Rear and right walls of an indoor disinfection robot's body. Datum: floor and body centre; y runs backward, mm.
- Outer faces: rear y 280, x ±185; right x −185, y ±280.
- Height 107 to 365, under a top plate.
- A scanner slot opens the side from the front to y −27. Its floor's underside (211.8) and its roof's top (266.2) meet this part. Below it, a separate nose starts at y −258.
- Close a 120 wide battery tray's rear, down to 63.
- Rear fittings (x, height): 198×90 fuse cover (0, 307), M3 screws ±94, ±40 off its centre; gauge 57.6×39.6 (0, 199); contact islands 92×16 (0, 112 and 135), M3 studs (±51, 123.5); the stop button's cup, welded on behind the panel, with a mouth of 60 (82, 183); round ones 12 (−77, 189), 25 (−112, 189), 18 (±15, 83).
- Wiped with disinfectant; 600 a year.

Two flat walls at a right angle, full of openings, suit one laser-cut blank with one fold. The material is 1.2 mm DC01 steel, which welds to the neighbouring walls and takes powder coating against the wiping. The fold has an inside radius of 1.2 and saves a welded corner.

The slot is cut 54.4 high, from 211.8 to 266.2, so the floor and roof plates lie on its edges and are located for welding. The side's lower front stops at y −258, where the nose begins.

A tongue 124 wide runs 44 below the skirt. It closes the battery tray and carries the two receivers, so neither needs a piece of its own.

Round fittings of 12, 18 and 25 get 0.2 of play, and the contact islands 0.4. Between the two island slots, 6.6 of steel remains. The fuse opening is 176 x 72 with R8 corners, which leaves a rim of 11 and 9 under the cover. M3 pressed nuts sit in 4.2 holes, because 1.2 sheet is too thin to tap well.

The model, in CadQuery:

```python
"""Rear shell. The rear panel and the right side. z = 0 is the skirt's lower edge, 107 above the floor; x and y are the body's."""

import cadquery as cq

SIDES = (-1, 1)
CLINCH_HOLE = {3: 4.2, 4: 5.4, 5: 6.4}  # for self-clinching nuts


def corners(x, y, middle=(0, 0)):
    return [(middle[0] + i * x, middle[1] + j * y) for i in SIDES for j in SIDES]


def mirrored(*spots):
    return [(side * x, y) for side in SIDES for x, y in spots]


WIDTH, LENGTH = 370, 560
SHEET = 1.2
PLATE = 2
SKIRT_Z, SLOT_Z, ROOF_Z, TOP_Z = 107, 213, 265, 367
NOSE_R = 20
SLOT_Y = -27  # where the lidar slot ends in the sides
VENT, VENT_Z = (198, 90), 307
VENT_SCREWS = corners(94, 40)
STOP_AT = (82, 183)
STOP_CUP_D = 60
GAUGE_AT, GAUGE = (0, 199), (62, 44)
SOCKET_AT, POWER_AT = (-77, 189), (-112, 189)
STRIP, STRIP_Z, STRIP_PITCH, STRIP_RIM = (88, 12), 123.5, 23, 2
INSULATOR_STUDS = mirrored((51, 0))
DOCK_EYES = mirrored((15, 83))
POWER_THREAD = 25
SOCKET_THREAD = 12
EYE_THREAD = 18
PANEL_PLAY = 0.2
TRAY_Z = 63
REAR_NOTCH = (124, 34)


def moved_by(spots, offset_xy):
    return [(x + offset_xy[0], y + offset_xy[1]) for x, y in spots]


def block(xs, ys, zs):
    return cq.Workplane(origin=(xs[0], ys[0], zs[0])).box(
        xs[1] - xs[0], ys[1] - ys[0], zs[1] - zs[0], centered=False
    )


def both(size):
    return (-size / 2, size / 2)


NOSE_SEAM = NOSE_R + 2 - LENGTH / 2
WALL_H = TOP_Z - PLATE - SKIRT_Z

x, y = WIDTH / 2, LENGTH / 2
bend = 2 * SHEET  # outer radius; the inner one is SHEET
shell = (
    cq.Workplane("XY")
    .moveTo(x, y)
    .lineTo(-x + bend, y)
    .tangentArcPoint((-x, y - bend), relative=False)
    .lineTo(-x, -y)
    .lineTo(-x + SHEET, -y)
    .lineTo(-x + SHEET, y - bend)
    .tangentArcPoint((-x + bend, y - SHEET), relative=False)
    .lineTo(x, y - SHEET)
    .close()
    .extrude(WALL_H)
)

# Top plate, slot floor and slot roof lie on the walls' cut edges, which locate them for welding.
floor, roof = SLOT_Z - SHEET - SKIRT_Z, ROOF_Z + SHEET - SKIRT_Z
shell = (
    shell
    .cut(block(both(WIDTH), (-LENGTH / 2, SLOT_Y), (floor, roof)))
    .cut(block(both(WIDTH), (-LENGTH / 2, NOSE_SEAM), (0, floor)))
    .union(block(both(REAR_NOTCH[0]), (y - SHEET, y), (TRAY_Z - SKIRT_Z, 0)))  # closes the battery tray
)

# On the rear wall, with x as in the product and heights counted from the floor.
panel = cq.Workplane("XZ", origin=(0, y, -SKIRT_Z))
vent = (
    panel.center(0, VENT_Z)
    .rect(VENT[0] - 22, VENT[1] - 18)
    .extrude(SHEET)
    .edges("|Y")
    .fillet(8)
)
shell = shell.cut(vent)

openings = (
    cq.Workplane("XZ", origin=(0, y, -SKIRT_Z))
    .pushPoints([GAUGE_AT])
    .rect(GAUGE[0] - 4, GAUGE[1] - 4)
    .pushPoints([(0, STRIP_Z + side * STRIP_PITCH / 2) for side in SIDES])
    .slot2D(*(size + 2 * STRIP_RIM + 0.4 for size in STRIP))
    .pushPoints(moved_by(VENT_SCREWS, (0, VENT_Z)))
    .circle(CLINCH_HOLE[3] / 2)
    .pushPoints(moved_by(INSULATOR_STUDS, (0, STRIP_Z)))
    .circle(3 / 2)
    .pushPoints([STOP_AT])
    .circle(STOP_CUP_D / 2)
    .pushPoints([SOCKET_AT])
    .circle((SOCKET_THREAD + PANEL_PLAY) / 2)
    .pushPoints([POWER_AT])
    .circle((POWER_THREAD + PANEL_PLAY) / 2)
    .pushPoints(DOCK_EYES)
    .circle((EYE_THREAD + PANEL_PLAY) / 2)
    .extrude(SHEET)
)

result = shell.cut(openings)
```
